Forty-two magnets are bonded by hand into a steel cup of 147.1 mm bore, and they pull at each other while the adhesive sets. This part keeps them at an even pitch and level, and stays in the motor; each magnet is 25 mm high, spans 7.4° and lies between 70.5 and 73.5 mm radius, and a step in the cup is 2.5 mm above the magnets' upper ends. It turns round a 140 mm stator, carries no torque, sees heat and damp, and is needed 20,000 times a year.

The magnets leave 1.17° between them, about 1.45 mm at the inner side. A finger 1.35 mm wide fills each gap with 0.05 mm of play on either side. Forty-two such fingers on one ring are a moulding job, and PA6-GF30 keeps them stiff.

They are 15 mm long, over half the magnet's height, which is enough to guide it. They taper by 0.5° and have chamfered tips, so they leave the mould and the magnets find their way in. The ring is 2.5 mm high and fills the space up to the cup's step, so every magnet stops at the same level.

Nylon swells in damp and grows with heat, and a tight ring would buckle in the steel. The outside is therefore 0.3 mm clear of the cup all round, room for 0.4 % of growth. The ring's 141.6 mm bore keeps it 0.8 mm away from the stator.

The model, in build123d:

```python
"""Magnet cage. The magnets slide in between its fingers and stop on its ring."""

from build123d import *

STATOR_D = 140
STACK_Z = 25
POLES, AIR_GAP, MAGNET_T, MAGNET_H, MAGNET_ARC, BOND = 42, 0.5, 3, 25, 7.4, 0.05
CUP_BORE = STATOR_D + 2 * (AIR_GAP + MAGNET_T + BOND)
CAGE_BORE, CAGE_H, FINGER_W, FINGER_H, FINGER_DRAFT = 141.6, 2.5, 1.35, 15, 0.5     # a finger between each two magnets
CAGE_ROOM = 0.3                                                                     # all round, for the nylon to grow in heat and damp


def outline(corners, plane=Plane.XY):
    """A polygon through corners (u, v) or (u, v, radius)."""
    with BuildSketch(plane) as sketch:
        with BuildLine():
            Polyline(*[c[:2] for c in corners], close=True)
        make_face()
        for u, v, radius in [c for c in corners if len(c) == 3]:
            fillet(sketch.vertices().sort_by_distance((u, v, 0))[0], radius)
    return sketch.sketch


def section(corners):
    """Half a section (r, z) of a round piece."""
    return outline(corners, Plane.XZ)


MAGNET_TOP = STACK_Z + MAGNET_H
CAGE_TOP = MAGNET_TOP + CAGE_H

inner, outer = CAGE_BORE / 2, CUP_BORE / 2 - CAGE_ROOM
with BuildPart() as finger:
    with BuildSketch(Plane.XY.offset(MAGNET_TOP)):
        with Locations(((inner + outer) / 2, 0)):
            Rectangle(outer - inner - 0.2, FINGER_W)
    extrude(amount=-FINGER_H, taper=FINGER_DRAFT)
    chamfer(finger.faces().sort_by(Axis.Z)[0].edges().filter_by(Axis.X), 0.25)
with BuildPart() as cage:
    revolve(section([(inner, MAGNET_TOP), (outer, MAGNET_TOP), (outer, CAGE_TOP), (inner, CAGE_TOP)]), Axis.Z)
    with PolarLocations(0, POLES, (MAGNET_ARC - 360 / POLES) / 2):
        add(finger.part)

result = cage.part
```
